- Connects a robot's wrist housing to its forearm tube, and must come apart again for service.
- Datum: the housing's face, z = 0, with the tube beyond it.
- Housing: a 24 mm pilot bore; eight M3 threads, 8 mm deep, on a 61 mm circle, 8° either side of each axis; a 3 mm dowel 25 mm out on the y axis, standing 3 mm proud.
- Tube: starts at z = 5; 72 mm outside, 67 mm bore, 27 mm deep. Eight M3 countersunk screws come in radially at z = 10.5, every 45° from 22.5°.
- A rubber band covers the seam and hooks in behind a 70 mm neck, 1.5 mm wide, at the housing face.
- Wires with plugs need a 15 mm way, lined by a grommet for a 19 mm hole.
- Twist in the tube: 35 N m at peak.
- IP54; 1,500 a year.

The housing's screws lie on 61 mm, inside a 67 mm bore, so their heads end up within the tube. Gluing the tube would lock them in for good. I keep the fit dry: the spigot is 66.96 mm across and 23 mm long, and the radial screws hold it. At 1.5 kN each and a friction of 0.15 they resist 8 × 1.5 × 0.15 × 33.5 = 60 N m, against 35.

The spigot's wall is 6 mm. It takes the M3 radial threads and, between them, eight 3.4 mm holes that run its full length. Screws of M3 × 35 pass through these 28 mm and enter the housing by 7 mm. Their heads rest on the spigot's end, where a straight driver reaches them once the tube is off.

Everything but the holes is round, so it is turned from 6061-T6 and then drilled. A groove in the face takes a 40 × 1.5 O-ring against the housing. The 19 mm hole for the grommet runs through the 6 mm floor and the 2.5 mm pilot, so the grommet must span 8.5 mm.

CAD program (build123d, mm):

```python
"""Forearm sleeve."""

import math
from typing import NamedTuple
from build123d import *

SLIP = 0.04  # off a pilot or spigot
LEAD = 0.5  # lead-in chamfer
PITCH = {2: 0.4, 2.5: 0.45, 3: 0.5, 4: 0.7, 5: 0.8, 6: 1, 8: 1.25, 10: 1.5, 12: 1, 16: 1.5, 20: 1.5}  # fine from M12 on
CLEAR = {2: 2.4, 2.5: 2.9, 3: 3.4, 4: 4.5, 5: 5.5, 6: 6.6, 8: 9, 10: 11}
HEAD = {2: 3.8, 2.5: 4.5, 3: 5.5, 4: 7, 5: 8.5, 6: 10, 8: 13, 10: 16}  # ISO 4762


class Holes(NamedTuple):
    """Like holes in one face. kind: drill, tap or ream. head and sink: a counterbore; head alone: a countersink."""

    spots: list
    d: float
    depth: float
    kind: str = "drill"
    head: float = 0
    sink: float = 0


def polar(r, angle):
    return r * math.cos(math.radians(angle)), r * math.sin(math.radians(angle))


def circle_of(d, count, start=None):
    """Evenly spaced points on a circle; they straddle the x axis unless a start is given."""
    return [polar(d / 2, (180 / count if start is None else start) + 360 * k / count) for k in range(count)]


def pairs_on(d, spread):
    """Four pairs of points on a circle; each pair straddles an axis."""
    return [polar(d / 2, 90 * k + side * spread) for k in range(4) for side in (-1, 1)]


def clearing(taps, depth):
    """The holes through which screws reach a set of threads."""
    return Holes(taps.spots, CLEAR[taps.d], depth)


def from_below(holes):
    """The same holes, for a face that looks down."""
    return holes._replace(spots=[(x, -y) for x, y in holes.spots])


CROTCH = 2
BOARD_SPACER = 2.5
READER, READ_GAP, ENCODER_WEB = 1, 0.7, 3.2
CORD, GROOVE_W, GROOVE_H = 1.5, 2, 1.2  # O-rings, squeezed by a fifth
LINK_PAIR = 8
LOBE_PAIR = 10  # the gear screws stand in pairs, so many degrees either side of each lobe's middle
PILLAR_ANGLES, BOARD_ANGLES, READER_ANGLES = (10, 65, 165, 243), (105, 215, 340), (35, 190)  # uneven, so that each fits one way only
MOTOR_LEAD = 270
SENSOR_LEAD = 300


class Joint:
    """One size of joint. z runs from the seam at its output toward its cap, x along its branch.

    Gear, motor, brake and encoders form a closed core, which is run in and calibrated on the bench. The link screws hold its
    output to one link; the housing of the next goes over it, and the gear screws draw the core against the housing's ledge.
    """

    def __init__(self, **sizes):
        vars(self).update(sizes)
        self.length = self.seam + self.r + CROTCH + 0.5
        self.race = self.flange_t + 0.5  # the gear's output face
        self.hub_top = self.race + self.race_w
        self.mesh_top = self.hub_top + self.cup_l
        self.plate_foot = self.mesh_top - 1.2
        self.gear_top = self.plate_foot + self.locate_h
        self.teeth = self.mesh_top - self.teeth_w
        self.gear_flange = self.gear_top - self.gear_flange_t
        self.shaft_foot = self.mesh_top - self.cam_grip
        self.seal_top = self.shaft_foot - self.web - self.fine_m - 0.5  # of the seal in the wave generator
        self.skirt = self.seal_top - self.tube_seal[2]
        self.plate_top = self.gear_top + self.plate_t
        self.spigot_top = self.plate_top + self.locate_h
        self.ledge = self.plate_top + self.case_flange_t
        self.ledge_top = self.ledge + self.ledge_t
        self.front_seat = self.mesh_top + 1
        self.collar = self.front_seat + self.front[2]
        self.plate_hub = self.collar + 2
        self.stack = self.plate_hub + 0.5
        self.stack_top = self.stack + self.stack_l
        self.winding_roof = self.stack_top + self.winding + 0.5
        self.rear_seat = self.winding_roof - self.nest
        self.case_top = self.rear_seat + 6  # the brake's seat
        self.case_rim = self.case_top + self.well  # the pillars' seat
        self.brake_top = self.case_top + self.brake_l
        self.flats = (self.case_top + 0.3, self.case_top + 5)
        self.shaft_top = self.brake_top - 1
        self.pillar_top = self.brake_top + 3
        self.reader = self.pillar_top + 0.5
        self.track = self.reader - READ_GAP
        self.encoder_top = self.reader + READER + ENCODER_WEB
        self.tube_foot, self.tube_step, self.tail_seat = 3, self.shaft_top + 0.5, self.reader + READER + 0.2
        self.tube_top = self.tail_seat + self.tail[2]
        self.board = self.encoder_top + BOARD_SPACER
        self.gear_d = self.bore - 1
        self.case_pilot = self.stator_d + 2
        self.shaft_bore = self.tube_d + 1
        self.mouth = self.tube_bore + 2
        self.reader_r = self.rings[1] / 2 + 4.6
        self.window_w = self.gear_d - self.case_d - 0.6
        self.lobes = [self.lobe + 90 * k for k in range(4)]
        self.branch_face = Plane((self.branch, 0, self.seam), x_dir=(0, 0, 1), z_dir=(1, 0, 0))
        r, wall, core_m = self.link_circle / 2, self.case_top - self.rear_seat, self.fine_m + 0.5
        roof = self.case_rim - self.winding_roof
        self.link_taps = Holes(pairs_on(self.link_circle, LINK_PAIR), self.link_m, self.link_l - self.flange_t + 1.5, "tap")
        self.dowel_hole = Holes([polar(self.dowel_r, 90)], self.dowel, self.dowel + 1, "ream")
        self.flange_taps = Holes(circle_of(self.flange_circle, self.flange_screws), self.flange_m, 2 * self.flange_m + 0.5, "tap")
        self.flange_holes = Holes(self.flange_taps.spots, CLEAR[self.flange_m], self.race, head=HEAD[self.flange_m] + 0.5, sink=self.flange_m + 0.2)
        self.gear_taps = Holes([polar(r, a + side * LOBE_PAIR) for a in self.lobes for side in (-1, 1)], self.link_m, self.gear_flange_t, "tap")
        self.core_taps = Holes([polar(r, a) for a in self.lobes[:3]], core_m, self.case_flange_t, "tap")
        self.core_dowel = Holes([polar(r, self.lobes[3])], self.dowel, self.core_dowel_l, "ream")
        self.shaft_taps = Holes(circle_of((self.shaft_bore + self.front[0]) / 2, 4), self.fine_m, self.fine_l - self.web + 1, "tap")
        self.brake_taps = Holes(circle_of(self.brake_circle, 3, 90), self.fine_m, wall, "tap")
        self.pillar_taps = Holes([polar(self.pillar_circle / 2, a) for a in PILLAR_ANGLES], self.pillar_m, roof, "tap")
        self.lead_holes = (Holes([polar(self.lead_r, MOTOR_LEAD)], self.lead_d, roof), Holes([polar(self.lead_r, SENSOR_LEAD)], 3, roof))
        self.reader_taps = Holes([polar(self.reader_r - 2.2, a) for a in READER_ANGLES], 2, ENCODER_WEB, "tap")
        self.board_taps = Holes([polar(self.pillar_circle / 2, a) for a in BOARD_ANGLES], self.pillar_m, self.encoder_top - self.pillar_top, "tap")
        self.cap_taps = Holes(circle_of(self.cap_circle, 4), self.fine_m, 6, "tap")

    def mark(self, angle=180):
        """A notch on each side of a seam. The two meet in the middle of the joint's range, where the arm stands upright."""
        return Holes([polar(self.r, angle)], 2, 3)


SMALL = Joint(
    name="Small", r=40, seam=54, branch=48, rim_bore=64, cap_circle=73.5,
    bore=68, ledge_t=5, pilot_depth=17, pockets=(28, 10, 14),
    pilot=24, pilot_h=2.5, link_circle=61, link_m=3, link_l=12, dowel=3, dowel_r=25, face_ring=40,
    flange_t=5.5, seal=(68, 75, 3), hub=17, hub_ring=20, flange_circle=31, flange_screws=8, flange_m=3, flange_l=8,
    tube_d=11, tube_bore=8, tube_seal=(12, 22, 4), tail=(10, 15, 4),
    size=17, rollers=43, race_w=9, cup_d=43, cup_l=24, cup_wall=0.4, teeth_w=6.5, boss=(27, 3), web=3, cam_grip=2.5,
    gear_flange_t=6, gear_pilot=48, locate_h=2.5, gear_ring=50, lobe=35, gear_l=16, core_l=12, core_dowel_l=16,
    stator_d=50, stator_bore=35, stack_l=11, winding=3.5, front=(20, 27, 4), rear=(17, 23, 4), wave_t=0.35,
    plate_t=2.5, case_d=54, case_flange_t=4, lead_r=22.3, lead_d=3.5, fine_m=2, fine_l=6, nest=3, well=2,
    brake_d=39, brake_l=9, brake_bore=23, brake_circle=33, flats_af=15, ring_seat=14.5,
    rings=(18, 30), pillar_circle=45, pillar_m=2.5, board_d=65, board_hole=10,
    headers=((-23, 0, 0), (3, 13.5, -25)), trunk_d=3, tie=(22.5, 6),
    rated=20, peak=28)  # 0.3 N m, or 15 kPa in the air gap, through the gear at 67%; 5 kg in the fingers asks 15 N m
SPIGOT_WALL = 6
FORE_D = 72
FORE_SEAT = 67
FORE_SPIGOT = 23
FORE_M = 3
WRIST_SCREWS, WRIST_SCREW_IN = 8, 5.5  # under the band
SLEEVE_L = 5
SLEEVE_FLOOR = 6
BAND_SEAT = 70
BEAD = 1.5
PILOT_WALL = 2.5
UNDER = (Align.CENTER, Align.CENTER, Align.MAX)


def below(z):
    return Plane((0, 0, z), x_dir=(1, 0, 0), z_dir=(0, 0, -1))


def radial(r, z, angle):
    return Plane((*polar(r, angle), z), x_dir=(0, 0, 1), z_dir=(*polar(1, angle), 0))


def around(d, z, count, start=45):
    """Outward planes, evenly spaced round a cylinder."""
    return [radial(d / 2, z, start + 360 * k / count) for k in range(count)]


def broken(profile):
    """The corners (r, z) of a half section; one with a third number is chamfered by it."""
    points = []
    for k, (r, z, *edge) in enumerate(profile):
        for other in (profile[k - 1], profile[(k + 1) % len(profile)]) if edge else ():
            part = edge[0] / math.dist((r, z), other[:2])
            points.append((r + (other[0] - r) * part, z + (other[1] - z) * part))
        if not edge:
            points.append((r, z))
    return points


def ring(bore, d, z0, z1, *edge):
    return [(bore / 2, z0, *edge), (d / 2, z0, *edge), (d / 2, z1, *edge), (bore / 2, z1, *edge)]


def groove(bore, floor):
    return ring(bore + CORD - GROOVE_W, bore + CORD + GROOVE_W, floor, floor + GROOVE_H)


def turn(profile, mode=Mode.ADD):
    """Revolves a half section about z in the part being built."""
    with BuildSketch(Plane.XZ) as half:
        Polygon(*broken(profile), align=None)
    revolve(half.sketch, Axis.Z, mode=mode)


def drill(faces, *sets):
    """Cuts holes into the part being built, from one face or from several."""
    for h in sets:
        with Locations(*(faces if isinstance(faces, list) else [faces])), Locations(*h.spots):
            Cylinder(h.d / 2, h.depth, align=UNDER, mode=Mode.SUBTRACT)
            if h.kind == "tap":
                Cylinder((h.d - PITCH[h.d]) / 2, h.depth + 2 * PITCH[h.d], align=UNDER, mode=Mode.SUBTRACT)
            if h.sink:
                Cylinder(h.head / 2, h.sink, align=UNDER, mode=Mode.SUBTRACT)
            elif mouth := h.head or (h.d + 0.6) * (h.kind == "ream"):
                Cone(h.d / 4, mouth / 2, mouth / 2 - h.d / 4, align=UNDER, mode=Mode.SUBTRACT)


def wrist_screw_faces(d, z):
    """They lie between the sleeve's long screws."""
    return [Plane(face.location * Rot(0, 0, 90)) for face in around(d, z, WRIST_SCREWS, 180 / WRIST_SCREWS)]


SLEEVE_FACES = wrist_screw_faces(FORE_SEAT, SLEEVE_L + WRIST_SCREW_IN)


def radial_tap(m):
    return Holes([(0, 0)], m, SPIGOT_WALL + 0.5, "tap")


def adapter_profile(j, outside, seat, play, spigot, floor):
    """From a housing's branch face to a tube: pilot, flange, spigot."""
    pilot, r, bore, shoulder = (j.pilot - SLIP) / 2, (seat - play) / 2, seat / 2 - SPIGOT_WALL, outside[-1][1]
    way = j.pilot / 2 - PILOT_WALL
    return [(way, -j.pilot_h, LEAD), (pilot, -j.pilot_h, LEAD), (pilot, 0), *outside, (r, shoulder), (r, shoulder + spigot, 1), (bore, shoulder + spigot, LEAD),
            (bore, floor), (way, floor, LEAD)]


SLEEVE = adapter_profile(SMALL, [(BAND_SEAT / 2, 0), (BAND_SEAT / 2, BEAD), (FORE_D / 2, BEAD), (FORE_D / 2, SLEEVE_L, 0.3)], FORE_SEAT, SLIP, FORE_SPIGOT, SLEEVE_FLOOR)
SLEEVE_HOLES = clearing(SMALL.link_taps, SLEEVE_L + FORE_SPIGOT)

with BuildPart() as sleeve:
    turn(SLEEVE)
    turn(groove(SMALL.face_ring, 0), Mode.SUBTRACT)
    drill(below(0), SLEEVE_HOLES, from_below(SMALL.dowel_hole))
    drill(SLEEVE_FACES, radial_tap(FORE_M))

result = sleeve.part
```
